- Datum: cylinder floor on the axis, piston down, Z up.
- Drives a gripper's wedge up and down by 7 mm with air at up to 6.9 bar on either side.
- Cylinder: 56 mm bore; air enters through the floor at R24.5.
- Housing above: a 16 mm bush from Z 17.7 to 25.7, the rod seal above; a 21 mm boss at Z 17.5 is the upper stop.
- Three springs, 12 mm across, R17.5 at 60/180/300°, lower ends at Z 3, together 545 N.
- Wedge: sits on Z 31. Its boss is 11.96 mm across, 3 deep, with a flat 4.78 from the axis at 180°. An M6 bolt reaches 16.5 mm below Z 31 and pulls with 2.1 kN.
- Carries an O-ring 50×3, a guide ring 2.4 wide and 1.5 thick, and a brittle ring magnet 55 × 50 × 3.
- 5 to 60 °C; 600 a year.

The upper stop fixes the top face: 17.5 − 7 = 10.5 mm. A 22 mm boss, 0.5 mm high, lands on the floor and holds the rest of the disc clear, so incoming air spreads under it.

The disc is 55.6 mm across and leaves the guiding to the ring. The seal groove's root is 50.6 mm, which squeezes the 3 mm cord by about a tenth. The spring pockets leave 2.5 mm of floor. The magnet sits on a 49.6 mm pilot; the 0.4 mm of play is for flexible epoxy, since the aluminium grows with heat and the ring hardly does.

The rod is turned to 15.92 mm, and the coat brings it to 15.95 in the 16 mm bush. A flatted seat 3.5 mm deep clocks the wedge.

Disc, rod and grooves are turned in one chucking from 7075-T6 so that they run true, then hard anodised. The rod is polished for its seal.

The part in OpenSCAD (millimetres):

```openscad
// Piston.

$fn = 180;
eps = 0.01;

TAP_DRILL = 5.0; // for the M6 bolt
DRILL_POINT = 140;
EDGE = 0.3;
LEAD_IN = 20; // angle of every chamfer that a seal passes
WEB_ANGLES = [60, 180, 300];
BORE_D = 56;
PISTON_SEAL = [50, 3];
PISTON_GROOVE_D = 50.6;
PISTON_GROOVE_W = 3.6;
PISTON_GROOVE_Z = 3.4;
PISTON_PLAY = 0.4;
PISTON_T = 10;
PISTON_LEAD = 0.5;
STOP_D = 22;
STOP_H = 0.5;
PISTON_TOP = STOP_H + PISTON_T;
ROD_D = 16; // polished to Ra 0.4 after anodising
ROD_PLAY = 0.08;
ROD_TOP = 31;
ROD_LEAD = 1.2;
MAGNET_BORE = 50;
MAGNET_Z = 9.5;
MAGNET_PLAY = 0.4;
BAND_GROOVE_D = 52.9;
BAND_GROOVE_W = 2.5;
BAND_Z = 7.4;
// The springs' pockets, which also clock the piston to the housing
SPRING_R = 17.5;
SEAT_D = 12.5;
SEAT_LEAD = 0.5;
SEAT_Z = 3;
BOSS_D = 12;
BOSS_FLAT = 4.8;
BOSS_CORNER = 2;
BOLT = 6;
// Depths in the rod
BOSS_SEAT = 3.5;
BOLT_THREAD = 19;
BOLT_DRILL = 22;

r = (BORE_D - PISTON_PLAY) / 2;
rod = (ROD_D - ROD_PLAY) / 2;
pilot = (MAGNET_BORE - MAGNET_PLAY) / 2;

function point_h(d) = d / 2 / tan(DRILL_POINT / 2);

// How far a seal's lead-in of that length opens.
function lead(length) = length * tan(LEAD_IN);

// A drilled hole from z = 0 down, with its tapped length and its chamfered mouth.
module tapped(size, drill, length, depth) {
    rotate_extrude()
        polygon([
            [0, 0], [0, -depth - point_h(drill)], [drill / 2, -depth],
            [drill / 2, -length], [size / 2, -length],
            [size / 2, -EDGE], [size / 2 + EDGE, 0]
        ]);
}

module spring_pocket(depth) {
    r = SEAT_D / 2;
    rotate_extrude()
        polygon([
            [0, eps], [0, -depth], [r, -depth], [r, -SEAT_LEAD],
            [r + SEAT_LEAD, 0], [r + SEAT_LEAD, eps]
        ]);
}

// The outline of the wedge's boss and of its seat in the rod.
module flatted(d, flat) {
    offset(r = BOSS_CORNER)
        offset(delta = -BOSS_CORNER)
            intersection() {
                circle(d = d);
                translate([-flat, -d])
                    square([2 * d, 2 * d]);
            }
}

// The boss's seat from z = 0 down, with its chamfered rim.
module boss_seat() {
    translate([0, 0, -BOSS_SEAT])
        linear_extrude(BOSS_SEAT + eps)
            flatted(BOSS_D, BOSS_FLAT);
    hull() {
        translate([0, 0, -EDGE])
            linear_extrude(eps)
                flatted(BOSS_D, BOSS_FLAT);
        linear_extrude(eps)
            offset(delta = EDGE)
                flatted(BOSS_D, BOSS_FLAT);
    }
}

module groove(root, width, z) {
    translate([root / 2, z - width / 2])
        square([PISTON_SEAL[1], width]);
}

module body() {
    rotate_extrude()
        difference() {
            polygon([
                [0, 0], [STOP_D / 2, 0], [STOP_D / 2 + STOP_H, STOP_H],
                [r - lead(PISTON_LEAD), STOP_H], [r, STOP_H + PISTON_LEAD],
                [r, MAGNET_Z], [pilot, MAGNET_Z],
                [pilot, PISTON_TOP - EDGE], [pilot - EDGE, PISTON_TOP],
                [rod, PISTON_TOP], [rod, ROD_TOP - ROD_LEAD],
                [rod - lead(ROD_LEAD), ROD_TOP], [0, ROD_TOP]
            ]);
            // Grooves for the seal and the guide ring
            groove(PISTON_GROOVE_D, PISTON_GROOVE_W, PISTON_GROOVE_Z);
            groove(BAND_GROOVE_D, BAND_GROOVE_W, BAND_Z);
        }
}

difference() {
    body();
    translate([0, 0, ROD_TOP]) {
        boss_seat();
        tapped(BOLT, TAP_DRILL, BOLT_THREAD, BOLT_DRILL);
    }
    for (angle = WEB_ANGLES)
        rotate([0, 0, angle])
            translate([SPRING_R, 0, PISTON_TOP])
                spring_pocket(PISTON_TOP - SEAT_Z);
}
```
